The neck of a pool cleaner joins its valve housing to the hose swivel and carries a free-turning bumper wheel. Distances run from its lower end.

- Housing: socket of radius 19.35 mm at its mouth and 19.15 mm at its floor, 16.7 mm deep, sealed for life.
- Body: a rib in each of its two shells, 1.6 mm thick at its edge and 2.0 mm at the bottom of its notch for the tube, at 22.7 mm, takes the thrust; the body's hole has radius 18.7 mm, up to 76 mm.
- Inner tube: 26 mm outside, 24 mm bore; must stop at 119.2 mm, centred. The gap round it stays over 2.5 mm and never narrows toward the housing.
- Wheel hub: bore radius 18.8 mm, from 166.7 to 222.2 mm, held both ways.
- Nut: round thread 46 × 4; must stop at 227.6 mm, and is sealed by a 46 × 1.5 mm O-ring under a skirt of radius 24.2 mm.
- Swivel: 3.5 mm balls on a circle of radius 19.3 mm run on the end at 239.2 mm; a pilot of radius 16.3 mm turns in the bore at 218 to 223 mm.
- 100 N of pull; 6.3 N m from the wheel.
- Sun, chlorine; 30,000 a year.

One ASA moulding does all these jobs: it can be cemented, stands the sun, and needs no machining.

The bore decides the tooling. It narrows from both ends to the place where the inner tube stops, so two long cores can meet there. That also gives the gap its shape: 2.7 mm at the inner tube's end, widening to 3.8 mm toward the housing, so grit works loose. Four ribs centre the inner tube with 0.2 mm of play, and four lugs stop it without narrowing its 24 mm bore.

Outside, the tube is 37 mm. Two flanges 1.96 mm apart take the body's rib. A collar and a shoulder 56.5 mm apart hold the wheel. The wheel's moment gives 6,300 / 1,700 mm³ = 3.7 MPa in the thinnest section beside it.

The thread is round and shallow, formed by the split cavity. A groove in the shoulder squeezes the O-ring from 1.5 to 1.2 mm. The flat end is the balls' race.

CAD program (FreeCAD, mm):

```python
"""Outer tube. Its end is the lower race of the thrust bearing. Four ribs in its bore centre the inner tube's end, and four lugs stop it."""

import math
import FreeCAD as App
import Part
from FreeCAD import Vector

SEAT = 0.2
DRAFT = 0.7
SLOPE = math.tan(math.radians(DRAFT))
THROAT_WALL = 2.5
HOUSING_S, HOUSING_WALL = 28, 2.3
CASE_H = 135
NECK_H = 19
GUIDES = 4
GUIDE_T = 1.6
FUNNEL_R = 32
VALVE_L = 130
VALVE_FLANGE_T = 3
VALVE_SEAT_L = 18
INNER_D = 26
INNER_WALL = 1
INNER_L = 150
TUBE_R = 18.5
STOP_S, STOP_R, STOP_T = 329, 23.5, 3
TUBE_BORE_R, CORE_SLOPE, BELL_R = 16.8, 0.0095, 18.5  # the bore narrows from both ends to the end of the inner tube
TUBE_FOOT_R, TUBE_GUIDE_L = 19.3, 30
YOKE_S, YOKE_R, YOKE_T, YOKE_GAP = 188, 24, 2.2, 1.96  # two flanges, between which a rib of each shell wedges
SHOULDER_S, SHOULDER_R, SHOULDER_LAND, NUT_CORD = 388.5, 24, 1.2, 1.5  # it stops the nut, and its O-ring seals and locks it
THREAD_D, PITCH, RIDGE_R, THREAD_DEPTH, THREAD_PLAY = 46, 4, 1.2, 0.9, 0.1
RACE_S = 404.5
FLOOR_S = HOUSING_S - THROAT_WALL
VALVE_S = FLOOR_S - VALVE_FLANGE_T
INNER_S = VALVE_S + VALVE_L - VALVE_SEAT_L
NECK_FLOOR, NECK_TOP = CASE_H + HOUSING_WALL, CASE_H + NECK_H
TUBE_S = HOUSING_S + NECK_FLOOR
TUBE_L, TUBE_WAIST_Z = RACE_S - TUBE_S, INNER_S + INNER_L - TUBE_S
RING_GROOVE = 1.35 * NUT_CORD
THREAD_S = SHOULDER_S + RING_GROOVE + 2 * SHOULDER_LAND
ORIGIN, AXIS = Vector(0, 0, 0), Vector(0, 0, 1)


def polygon(points):
    """A closed wire through the points."""
    return Part.makePolygon(points + points[:1])


def revolved(*profile):
    """A solid of revolution about the tube's axis from its half section (radius, height)."""
    return Part.Face(polygon([Vector(r, 0, z) for r, z in profile])).revolve(ORIGIN, AXIS, 360)


def guide(*profile):
    """A rib along the tube from its side view (radius, height). It thins toward its lower end."""
    low, high = min(z for _, z in profile), max(z for _, z in profile)
    thin = GUIDE_T / 2 - SLOPE * (high - low)
    side = Part.Face(polygon([Vector(r, -GUIDE_T, z) for r, z in profile]))
    front = Part.Face(polygon([Vector(0, -thin, low), Vector(0, thin, low), Vector(0, GUIDE_T / 2, high), Vector(0, -GUIDE_T / 2, high)]))
    return side.extrude(Vector(0, 2 * GUIDE_T, 0)).common(front.extrude(Vector(FUNNEL_R, 0, 0)))


def thread(radius, start):
    """Four turns of a round right-hand ridge, whose centre begins on the +x side at a height."""
    helix = Part.Wire(Part.makeHelix(PITCH, PITCH, radius).Edges)
    section = Part.Wire(Part.makeCircle(RIDGE_R, Vector(radius, 0, 0), Vector(0, -1, 0)))
    turn = helix.makePipeShell([section], True, True)
    return [turn.translated(Vector(0, 0, start + k * PITCH)) for k in range(4)]


def lug_section(length, width, z):
    """A rectangle that reaches inward from the bore's radius at a height."""
    return polygon([Vector(TUBE_BORE_R - length, -width / 2, z), Vector(TUBE_BORE_R, -width / 2, z),
                    Vector(TUBE_BORE_R, width / 2, z), Vector(TUBE_BORE_R - length, width / 2, z)])


stop, yoke, shoulder, start = STOP_S - TUBE_S, YOKE_S - TUBE_S, SHOULDER_S - TUBE_S, THREAD_S - TUBE_S
crest_r, waist, socket = THREAD_D / 2, TUBE_WAIST_Z, NECK_TOP - NECK_FLOOR
root_r, waist_r, guide_r, tip_r = crest_r - THREAD_DEPTH - THREAD_PLAY, TUBE_BORE_R - CORE_SLOPE * waist, INNER_D / 2 + SEAT, TUBE_FOOT_R - SLOPE * socket
groove, near, far = shoulder + SHOULDER_LAND, YOKE_GAP / 2, YOKE_GAP / 2 + YOKE_T

# it runs out at both ends
turns = thread(crest_r - RIDGE_R, start - PITCH / 2)
lower_end = revolved((0, start + 0.3), (root_r - 0.2, start + 0.3), (crest_r + 0.2, start + 1.3), (crest_r + 0.2, TUBE_L), (0, TUBE_L))
upper_end = revolved((0, start), (crest_r + 0.2, start), (crest_r + 0.2, TUBE_L - 1.8), (root_r - 0.2, TUBE_L - 0.6), (0, TUBE_L - 0.6))
upper_end = upper_end.rotated(ORIGIN, AXIS, 250)  # keeps the cone's seam clear of the ridge's end
ridge = turns[0].multiFuse(turns[1:]).common(lower_end).common(upper_end)

lug = Part.makeLoft([lug_section(TUBE_BORE_R - INNER_D / 2 + INNER_WALL, GUIDE_T, waist),
                     lug_section(0.5, GUIDE_T - 0.4, waist + TUBE_GUIDE_L / 3)], True, True)
rib = guide((TUBE_BORE_R, waist - TUBE_GUIDE_L), (TUBE_BORE_R, waist), (guide_r, waist), (guide_r + 0.1, waist - TUBE_GUIDE_L / 4))

tube = revolved(
    (TUBE_BORE_R, 0), (tip_r - 0.5, 0), (tip_r, 0.5), (TUBE_FOOT_R, socket), (TUBE_FOOT_R, yoke - far - 0.2), (YOKE_R, yoke - far), (YOKE_R, yoke - near - 0.2),
    (TUBE_R, yoke - near), (TUBE_R, yoke + near), (YOKE_R, yoke + near + 0.2), (YOKE_R, yoke + far), (TUBE_R, yoke + far + 0.2),
    (TUBE_R, stop - 0.3), (STOP_R - 0.6, stop), (STOP_R, stop + 0.6), (STOP_R, stop + STOP_T - 0.8), (STOP_R - 0.6, stop + STOP_T - 0.2), (TUBE_R, stop + STOP_T),
    (TUBE_R, shoulder - 0.2), (SHOULDER_R, shoulder), (SHOULDER_R, groove), (crest_r, groove), (crest_r, groove + RING_GROOVE),
    (SHOULDER_R, groove + RING_GROOVE), (SHOULDER_R, start), (root_r, start), (root_r, TUBE_L - 0.4), (root_r - 0.4, TUBE_L), (BELL_R, TUBE_L),
    (BELL_R - 0.15, groove + RING_GROOVE), (waist_r + CORE_SLOPE * (shoulder - waist), shoulder), (waist_r, waist))
tube = tube.fuse(ridge)
angles = [45 + k * 360 / GUIDES for k in range(GUIDES)]
tube = tube.multiFuse([shape.rotated(ORIGIN, AXIS, angle) for angle in angles for shape in (rib, lug)])

result = tube
Part.show(result)
```
